A servo motor's wound stator needs a tube round it that carries its torque, sheds its heat and joins the two end castings.
- Datum: shaft axis, y up; z runs rearward from the motor's mounting face.
- Stator stack: 122.2 diameter, steel, z = 36 to 86, entered from the rear. It must hold 14.3 N m with both parts at 120 °C.
- Front casting: face at z = 18.5, spigot for a 121 bore, 6 long, with an O-ring.
- Rear casting: face at z = 100.5, spigot for a 122 bore, 6 long, with an O-ring.
- Four M5 tie screws pass at (−33.5, 58) and its quarter turns, pulling 3.5 kN each.
- A 3 mm pin at z = 61, 15 degrees from straight down toward +x, sets the stack's angle.
- Room: 130 square.
- 20,000 a year.

The shape is the same from end to end, so I extrude it in 6063-T6, saw it to 83 mm, face both ends to bring it to 82, and bore it. There is no draft to cut away, and fins and screw ways cost nothing extra.

The rear bore is 122, which makes the stack 0.2 tight once the tube is shrunk on. Aluminium outgrows steel by 0.00139 mm/K here, so 100 K of heating takes 0.14 and the fit still grips. The front bore is 121. The 0.5 mm step between them, at z = 36, stops the stack. The wall round the stack is 2.5 mm.

Each screw way lies under a group of three fins, 10 mm wide, which gives the hole its metal and adds surface. There are eight ways for four screws: the section is then symmetrical, and a sawn length can be machined from either end. The ways lie outside the bores, clear of the O-rings. Both mouths have a lead-in for the rings. The pin's hole is 2.97, tight on the pin.

The part in build123d (millimetres):

```python
"""Housing."""

from functools import cache
from build123d import *

LEAD_IN = 0.5
TIE_AT = (-33.5, 58)
TIE_HOLE = 5.8
BODY_D, BODY_FRONT, BODY_REAR = 127, 18.5, 100.5
FIN_TIP, FIN_GROUP_W, FIN_W, FIN_GROOVE = 64.5, 10, 2, 2
EXTRUDED_BORE, FRONT_BORE, STATOR_BORE = 120, 121, 122
PIN_L = 6
PIN_HOLE = 2.97
STACK_Z = 36
STACK_L = 50
TEETH = 12
STACK_MIDDLE = STACK_Z + STACK_L / 2
STATOR_TURN = 180 / TEETH
BASE = (Align.CENTER, Align.CENTER, Align.MIN)
CUT = Mode.SUBTRACT


def level(z):
    return Plane.XY.offset(z)


def deck(x, height, z):
    """A plane that faces up, at a height measured from the shaft axis; negative is below it."""
    return Plane((x, height, z), x_dir=(1, 0, 0), z_dir=(0, 1, 0))


def profile(*points, plane=Plane.XZ):
    """A closed outline; a point's third number rounds that corner."""
    with BuildSketch(plane) as outline:
        Polygon(*[p[:2] for p in points], align=None)
        for p in (p for p in points if len(p) > 2):
            fillet(outline.vertices().sort_by_distance(p[:2])[0], p[2])
    return outline.sketch


PIN_SEAT = Rot(0, 0, STATOR_TURN) * deck(0, -BODY_D / 2, STACK_MIDDLE).location
FIN_GROUPS = [Rot(0, 0, a) * Pos(side * TIE_AT[0], 0) for a in (0, 90, 180, 270) for side in (1, -1)]


def body_outline(z, grow=0):
    """The round body with its eight fin groups."""
    with BuildSketch(level(z)) as outline:
        Circle(BODY_D / 2 + grow)
        with Locations(*[place * Pos(0, FIN_TIP - 8) for place in FIN_GROUPS]):
            RectangleRounded(FIN_GROUP_W + 2 * grow, 16 + 2 * grow, 0.6 + grow)
        fillet([v for v in outline.vertices() if abs(Vector(v.X, v.Y).length - BODY_D / 2 - grow) < 0.01 and abs(v.X * v.Y) > 1], 1)
    return outline.sketch


@cache
def housing_section():
    """The extruded section: three fins over each of eight screw ways, so that it fits in any quarter turn."""
    with BuildSketch() as section:
        add(body_outline(0))
        with Locations(*[place * Pos(side * FIN_W, FIN_TIP) for place in FIN_GROUPS for side in (1, -1)]):
            SlotOverall(2 * FIN_GROOVE, FIN_W, rotation=90, mode=CUT)
        fillet([v for v in section.vertices() if abs(max(abs(v.X), abs(v.Y)) - FIN_TIP) < 0.01 and abs(min(abs(v.X), abs(v.Y)) + TIE_AT[0]) < 2 * FIN_W], 0.6)
        with Locations(*[place * Pos(0, TIE_AT[1]) for place in FIN_GROUPS]):
            Circle(TIE_HOLE / 2, mode=CUT)
        Circle(EXTRUDED_BORE / 2, mode=CUT)
    return section.sketch


front, rear = FRONT_BORE / 2, STATOR_BORE / 2
with BuildPart() as housing:
    extrude(Pos(0, 0, BODY_FRONT) * housing_section(), amount=BODY_REAR - BODY_FRONT)
    revolve(profile((0, BODY_FRONT), (front + LEAD_IN, BODY_FRONT), (front, BODY_FRONT + 2 * LEAD_IN), (front, STACK_Z), (rear, STACK_Z), (rear, BODY_REAR - 2 * LEAD_IN), (rear + LEAD_IN, BODY_REAR), (0, BODY_REAR)), Axis.Z, mode=CUT)
    # Pin hole underneath
    with Locations(PIN_SEAT * Pos(0, 0, -1)):
        Cylinder(PIN_HOLE / 2, PIN_L, align=BASE, mode=CUT)

result = housing.part
```
